Under each sliding way of a hand-cranked welding chuck, a rail carries a hardened guide bar above the base. Measure from the base's top face (z = 0) and the line of screws (y = 0, outward positive), with x from mid-length.

- Guide bar: 590 mm long, seated at z = 40 from y = -13 to +11. Both bars must sit level.
- M12 screws pass up from the base into the bar at x = 0, ±120 and ±240.
- 10 mm dowels at x = ±180 locate base, rail and bar; they must be fast in the rail.
- End plates at x = ±295: an M12 bolt at z = 12 reaching 17.5 mm in, and a 6 mm dowel at z = 32 sunk 13 mm, both on y = 0.
- Room: y = -22 to +20. A moving strip passes 0.7 mm above z = 40.
- Load: 4 kN up or down anywhere along it; welding current passes through.
- 80 a year.

Nothing slides on this piece. It is a spacer in compression or clamped by screws, so mild steel S235 is enough: 4 kN is small for a bar this wide.

It is 590 × 30 × 40 mm, from y = -13 to +17, which supports the whole bar seat. The 40 mm height matters most, because it levels the guide bars. The two rails of a chuck are therefore ground to height together.

Five 13.5 mm holes clear the M12 screws. The two dowel holes are 10 mm right through, so one dowel grips in the rail and stands out at both faces. Each end has an M12 thread 22 mm deep and a reamed 6 mm hole.

The bar is normalised before milling so that it stays straight. It is blackened, with the seats left bare for the current.

CAD program (FreeCAD, mm):

```python
"""Bed rail. Its line of holes lies on y = 0, and +y is outward."""

from math import radians, tan
import FreeCAD as App
import Part
from FreeCAD import Vector

METRIC = {6: (1.0, 5.0, 6.6), 8: (1.25, 6.8, 9.0), 10: (1.5, 8.5, 11.0), 12: (1.75, 10.2, 13.5), 16: (2.0, 14.0, 17.5), 20: (2.5, 17.5, 22.0)}
DRILL_POINT = 118
MOUTH = 0.5  # chamfer at the mouth of a hole
REAM_STOCK = 0.2
PLATE_T = 25
BASE_T = 20
WAY_L, WAY_W, WAY_GAP = 590, 30, 94
RAIL_H, BAR_H = 40, 35
WAY_HOLE_Y = 60
WAY_SCREW = 12
WAY_SCREW_PITCH = 120
WAY_THREAD = 22
WAY_DOWEL = 10
WAY_DOWEL_X = (-180, 180)
WAY_IN = WAY_GAP / 2
AXIS_DROP = 25  # from the top of the guide bars down to the axis of the chuck's lead screw
END_BOLT = 12
END_BOLT_DOWN = 38
DOWEL = 6
DOWEL_IN = 13
END_DOWEL_DOWN = 18
TABLE_Z = 71.5  # from here to AXIS_Z, heights are those of the whole chuck; the rail uses only their differences
BASE_Z = TABLE_Z + PLATE_T
RAIL_Z = BASE_Z + BASE_T
BAR_Z = RAIL_Z + RAIL_H
WAY_Z = BAR_Z + BAR_H
AXIS_Z = WAY_Z - AXIS_DROP
WAY_SCREW_X = [k * WAY_SCREW_PITCH for k in range(-2, 3)]


def point(d):
    return d / 2 / tan(radians(DRILL_POINT / 2))


def drilled_depth(size, thread):
    return thread + 3 * METRIC[size][0]


def blind_hole(d, depth, drill, drill_depth):
    """A tapped or reamed hole below z = 0, with its chamfered mouth and the drilled hole under it."""
    drilled = Part.makeCylinder(drill / 2, drill_depth - depth, Vector(0, 0, -drill_depth))
    tip = Part.makeCone(0, drill / 2, point(drill), Vector(0, 0, -drill_depth - point(drill)))
    return through_hole(d, depth).multiFuse([drilled, tip])


def tapped_hole(size, thread):
    return blind_hole(size, thread, METRIC[size][1], drilled_depth(size, thread))


def dowel_hole(d, depth, spare=1):
    return blind_hole(d, depth + spare, d - REAM_STOCK, depth + 3)


def through_hole(d, depth, mouth=MOUTH):
    chamfer = Part.makeCone(d / 2, d / 2 + mouth, mouth, Vector(0, 0, -mouth))
    return chamfer.fuse(Part.makeCylinder(d / 2, depth - mouth, Vector(0, 0, -depth)))


def way_ends(z):
    """Places on both ends of a way, on its line of holes."""
    return [App.Placement(Vector(s * WAY_L / 2, 0, z), App.Rotation(Vector(0, 1, 0), s * 90)) for s in (1, -1)]


rail = Part.makeBox(WAY_L, WAY_W, RAIL_H, Vector(-WAY_L / 2, WAY_IN - WAY_HOLE_Y, 0))

holes = [Part.makeCylinder(METRIC[WAY_SCREW][2] / 2, RAIL_H + 2, Vector(x, 0, -1)) for x in WAY_SCREW_X]
for x in WAY_DOWEL_X:
    place = App.Placement(Vector(x, 0, 0), App.Rotation(Vector(1, 0, 0), 180))
    holes.append(through_hole(WAY_DOWEL, RAIL_H).transformed(place.toMatrix()))
for place in way_ends(AXIS_Z - END_BOLT_DOWN - RAIL_Z):
    holes.append(tapped_hole(END_BOLT, WAY_THREAD).transformed(place.toMatrix()))
for place in way_ends(AXIS_Z - END_DOWEL_DOWN - RAIL_Z):
    holes.append(dowel_hole(DOWEL, DOWEL_IN, spare=2.5).transformed(place.toMatrix()))

for hole in holes:
    rail = rail.cut(hole)

result = rail.removeSplitter()
Part.show(result)
```
